Two toothed belts, side by side, double the stroke of a vehicle's transfer slide. Each runs round an idler on the side of the slide's middle stage. One idler sits directly on the stage's edge bar; the other has to stand further out, and this part carries it.

- The edge bar has an M8 thread on the idler's axis, right through its 22 mm.
- The belt's middle must run 34.5 mm from the bar's face. The idler's own middle is 11.5 mm from the face that it is mounted on.
- The idler comes with a spacer ring of 15 mm outside diameter and a 10 mm shoulder screw, whose M8 thread is 13 mm long.
- The drive puts up to 450 N into the stage, and twice that for a moment. The belt's two runs pull the idler with as much, square to its axis.
- Clamps of the inner belt pass the part; their screw heads come within 13 mm of its axis.
- Clean room, 15 to 30 °C. 300 a year.

A hexagonal post, 23 mm long, makes up the difference between 34.5 and 11.5 mm. It has a male M8 at one end for the bar and a female M8, 15 mm deep, at the other for the idler's own screw.

The pull acts 34.5 mm from the bar: 900 × 34.5 = 31 N m. The thread alone shouldn't bend under that, so the post's broad end face is tightened against the bar. Over a half width of 8 mm this takes at least 31 / 0.008 = 3.9 kN of clamping, or 129 MPa in the 6.2 mm neck behind the thread. At that the post just tips, so it is tightened to half as much again: 5.8 kN, or 193 MPa, and some 260 MPa with the twist of tightening. At a friction of 0.15 this takes 10 N m. The neck lets the face seat fully.

At 16 mm across flats the spacer ring is fully supported, and a spanner fits. The corners reach 9.2 mm from the axis, 3.8 mm clear of the passing screw heads.

It is turned from 303 stainless bar, which machines easily and needs no coating in a clean room; the hexagon is milled. The bar must be cold-drawn, with a yield strength of at least 350 MPa: annealed 303 may yield at 190 MPa, and its neck would stretch as the post is tightened.

The model, in OpenSCAD:

```openscad
// Idler post.

$fn = 96;

IDLER_POST = 23;
PITCH = 1.25;  // M8

flats = 16;
size = 8;
shank_length = 14;
stud_length = 12.5;  // two pitches less than the full thread, which takes the 13 mm of the idler's screw
relief_d = 6.2;
relief_length = 2.5;
drill_d = 6.8;
spare = 2;  // pitches that the drill runs past the thread

thread_depth = stud_length + 2 * PITCH;
drill_depth = thread_depth + spare * PITCH;
eps = 0.01;

module hexagon(flats, height) {
    cylinder(r = flats / sqrt(3), h = height, $fn = 6);
}

// Threaded shank with a chamfered end and a relief under the hexagon
module shank(size, length) {
    rotate_extrude()
        polygon([
            [0, -length],
            [0.38 * size, -length],
            [size / 2, 0.12 * size - length],
            [size / 2, -relief_length],
            [relief_d / 2, -relief_length],
            [relief_d / 2, 1],
            [0, 1]
        ]);
}

// Thread at the major diameter, with its drill running deeper
module tapped() {
    translate([0, 0, -thread_depth])
        cylinder(d = size, h = thread_depth + eps);
    translate([0, 0, -drill_depth])
        cylinder(d = drill_d, h = drill_depth);
}

difference() {
    union() {
        hexagon(flats, IDLER_POST);
        shank(size, shank_length);
    }
    translate([0, 0, IDLER_POST])
        tapped();
}
```
